- Guides and holds sensor payloads that slide on to the roof of a small ground robot, by hand and many times.
- Datum: y = 0 is 1 mm in front of the payload's connector, y runs toward the open end, z = 0 is the roof's surface.
- Groove in the plastic roof: 17.4 mm wide, 6.5 mm deep, from y = -1 to 56. Nothing may stand above the roof over its flat part, which ends at y = 44.
- Two M2.5 threaded inserts in the groove's floor, on the centre line, at y = 9 and 37.
- Payload's slider: head 14.1 mm wide and 2.75 mm thick, neck 9 mm wide, and a 1.3 mm slot on each side between head and foot. It should run with 0.05 mm play on each face of that slot.
- Load: 0.55 kg, and three times its weight in a bump, 16 N in any direction, at up to 50 mm above the roof. Along y, a latch and a stop on the connector's block take the force, but the rail still keeps the payload from tipping.
- Outdoor use on wet ground; 20 a year. Each robot has three more rails of the same section, 375 mm in all.

A slider with a head and a neck asks for a C-section, and a constant section is cheapest as profile, since one die serves all four rails. 6063 extrudes well and takes an anodised, wear-resistant skin. The rail is 17 × 6.5 mm and 48 mm long, flush with the roof's flat part.

The 0.05 mm play decides the process. An extruded lip varies by more than that, so the lips carry stock and are milled to 1.2 mm. The mouth is 10 mm wide for the 9 mm neck, and 14.4 mm inside clears the head by 0.15 mm each side.

The lips project 2.2 mm from the side walls. A sideways bump gives 16 × 50 = 800 N mm, or 67 N on one lip across about 12 mm. If only 10 mm of that lip took it, it would bend at about 60 MPa.

The 2.3 mm floor leaves 0.2 mm under the slider's head. Two M2.5 screws are countersunk in it, so their heads stay out of the slider's way.

The part in CadQuery (millimetres):

```python
"""Top rail. Here z = 0 is its underside, on the groove's floor, 6.5 mm below the roof's surface; y is as in the brief."""

import cadquery as cq

RAIL_W, RAIL_H, RAIL_BASE, RAIL_LIP, RAIL_SIDE, RAIL_MOUTH = 17, 6.5, 2.3, 1.2, 1.3, 10
TOP_RAIL_L = 48
TOP_RAIL_HOLES = (9, 37)
CLEAR = {2: 2.4, 2.2: 2.7, 2.5: 2.9, 3: 3.4}
SUNK_HEAD = 2.24


def rail_section():
    under, inside = RAIL_H - RAIL_LIP, RAIL_W / 2 - RAIL_SIDE
    half = [(RAIL_W / 2, 0), (RAIL_W / 2, RAIL_H), (RAIL_MOUTH / 2, RAIL_H), (RAIL_MOUTH / 2, under), (inside, under), (inside, RAIL_BASE)]
    return half + [(-x, z) for x, z in half[::-1]]


size = 2.5

result = (
    cq.Workplane("XZ")
    .polyline(rail_section())
    .close()
    .extrude(-TOP_RAIL_L)
    .copyWorkplane(cq.Workplane("XY", origin=(0, 0, RAIL_BASE)))
    .pushPoints([(0, y) for y in TOP_RAIL_HOLES])
    .cskHole(CLEAR[size], SUNK_HEAD * size, 90)
)
```
